A monitor stands in an open recess at the back of a machine cabinet, with an electrical compartment on either side, and this wall separates the two; forty are needed a year. It fills the space between two 50 mm square steel posts whose facing sides are 220 mm apart, from a shelf up to the posts' tops, 530 mm above it, and its visible face lies flush with the posts. Above the posts' tops, recess and compartments are open to each other up to the cabinet's roof, 144 mm higher, and other cables cross there. Cables cross it through two bought snap-in grommets for 40 mm holes, centred 50 mm above the shelf and 55 mm either side of the wall's middle; there is no other load.

Since the wall only has to keep hands and dust away from the electrics, 1.2 mm DC01 is enough. The wall can't do this alone, though: a hand or dust can pass over its top edge, through the 144 mm gap under the roof. So the designer of the cabinet's frame is asked for a lid over the recess, of the same sheet, 860 x 220 mm, below the cables that cross there. It is stitch welded onto the top edges of both walls and, so that it can't sag, to the rails along its two long edges. These edges are folded up 20 mm against the rails, whose corners are rounded to 4 mm: a flat sheet would leave a slit of over 1 mm along each. Two leads rise through it from the rear door's catch, so it needs a 40 mm hole with one more such grommet, midway along it and 31 mm from its rear edge. Dust can also come round by the recess's open front and over the front rail, so the same designer is asked to close the 94 mm gap between that rail and the roof too. This takes a strip of the same sheet, 2767 x 93 mm, from end to end of the cabinet, with its corners notched round the folds of the end sheets, and with grommets for the cables that cross it. Last, the shelf ends 49 mm short of the cabinet's rear doors, so dust, and even a hand, can pass down behind it in the recess and up again into a compartment. The same designer is asked to close this slot behind each compartment, where it is 875 mm long: by a strip of the same sheet, welded to the shelf's rear edge and as wide as the doors' swing allows, with a brush on it that reaches the doors. Until the frame has the lid and all three strips, the electrics aren't closed off. The wall is laser cut, folded and powder coated along with the frame.

The face measures 220 x 530 mm and fills the gap between the posts, from the shelf to their tops. Both upright edges are folded back 20 mm, away from the recess. These flanges lie flat against the posts, which gives the welds a broad seat, hides them from the front and stiffens the long edges. Top and bottom stay plain: the shelf backs the lower edge, and the upper one spans only 220 mm and lies level with the rails' undersides, so that the lid can rest on it. The inside bend radius is 1.2 mm, the same as the sheet.

Two 40 mm holes take the grommets, 110 mm apart and 50 mm above the lower edge. They are cut in the flat with the outline. The part is symmetrical about its upright centre line, so one pattern serves both sides of the recess.

CAD program (CadQuery, mm):

```python
"""Niche wall. The origin is the middle of its visible face, 265 above the shelf; y points up, and z into the recess."""

import cadquery as cq

DEPTH = 1400
TUBE = 50
HEAD_Z = 1680
PARTITION_Y, LEDGE_Z = 1080, 1150
NICHE_H, NICHE_D = HEAD_Z - LEDGE_Z, DEPTH - 2 * TUBE - PARTITION_Y
SKIN = 1.2
RETURN = 20
LOOM_HOLE = 40


def tray(width, height, depth, t):
    """A sheet with its outer face at z = 0, and flanges folded down on the left and right at an inner radius of t."""
    bend = 2 * t
    base = cq.Workplane("XY", origin=(0, 0, -depth))
    outer = base.box(width, height, depth, centered=(True, True, False)).edges("|Y and >Z").fillet(bend)
    inner = base.box(width - 2 * t, height, depth - t, centered=(True, True, False)).edges("|Y and >Z").fillet(t)
    return outer.cut(inner)


NICHE_HOLES = [(x, 50 - NICHE_H / 2) for x in (-55, 55)]

wall = (
    tray(NICHE_D, NICHE_H, RETURN, SKIN)
    .faces(">Z")
    .workplane(origin=(0, 0, 0))
    .pushPoints(NICHE_HOLES)
    .hole(LOOM_HOLE)
)

result = wall
```
